Inside a robot's round housing, two cable sockets and two vacuum lines need a firm seat behind openings in the cover. The support is an upright bar, 40 mm wide and 10 mm thick, with two 4.5 mm holes through it, 44 mm apart in height. Take the point midway between them, on the bar's wide face, as datum.

All connections point sideways, parallel to that face. The socket axes are 22 mm off it, 17 mm above and below the datum. Each socket has an M20 × 1.5 body, 13 mm long, and a 24 mm hexagon. The vacuum axes are 46 mm up, 13 and 31 mm off the face. Each line has an M5 push-in fitting on either side, with a 4 mm stud. People plug and unplug by hand, at service only. We build 20 robots a year.

Plugging pushes on the sockets, so I want their threads in solid metal, standing edge-on to the bar. The part is a milled 6061 plate, 40 mm deep, 91 mm tall and 8 mm thick.

The thickness follows from the vacuum lines. Two fittings meet in one through-thread, and their two 4 mm studs just fill 8 mm. That leaves nothing for tolerance: if a stud is 0.1 mm long, or the plate 0.1 mm thin, the studs butt before both fittings seat, and the line leaks. So each inner fitting gets a 1 mm sealing washer under its hexagon, which keeps the studs 1 mm apart and leaves that fitting 3 mm of thread. No separate bulkhead fitting is needed.

The two M20 threads leave 14 mm of metal between them and 8 mm to the free edge. At 34 mm spacing the hexagons, 27.7 mm across corners, can't touch.

Two M4 screws come through the bar into the plate's edge. Their holes are 10 mm deep, which stops about 2.4 mm short of the socket bores. The plate extends further above the sockets than below, to carry the vacuum ports.

The model, in CadQuery:

```python
"""Arm socket plate.

The bar's face lies on y = 0, the face under the sockets' hexagons on x = 0, and z points up.
The datum midway between the bar's holes is at (-4, 0, 0).
"""

import cadquery as cq

SOCKET_PLATE_T = 8
BOTH = (-1, 1)

SOCKET_PLATE_HOLES = [(-SOCKET_PLATE_T / 2, s * 22) for s in BOTH]
ROBOT_SOCKETS, ROBOT_PORTS = [(22, s * 17) for s in BOTH], [(22 + s * 9, 46) for s in BOTH]


def socket_plate(top):
    return (
        cq.Workplane("YZ", origin=(0, 0, -35))
        .rect(40, top + 35, centered=False)
        .extrude(-SOCKET_PLATE_T)
        .copyWorkplane(cq.Workplane("YZ"))
        .pushPoints(ROBOT_SOCKETS)
        .hole(20)
        .copyWorkplane(cq.Workplane("XZ"))
        .pushPoints(SOCKET_PLATE_HOLES)
        .hole(4, 10)
    )


plate = (
    socket_plate(56)
    .copyWorkplane(cq.Workplane("YZ"))
    .pushPoints(ROBOT_PORTS)
    .hole(5)  # a 1 mm sealing washer under each inner fitting keeps the two studs apart
)

result = plate
```
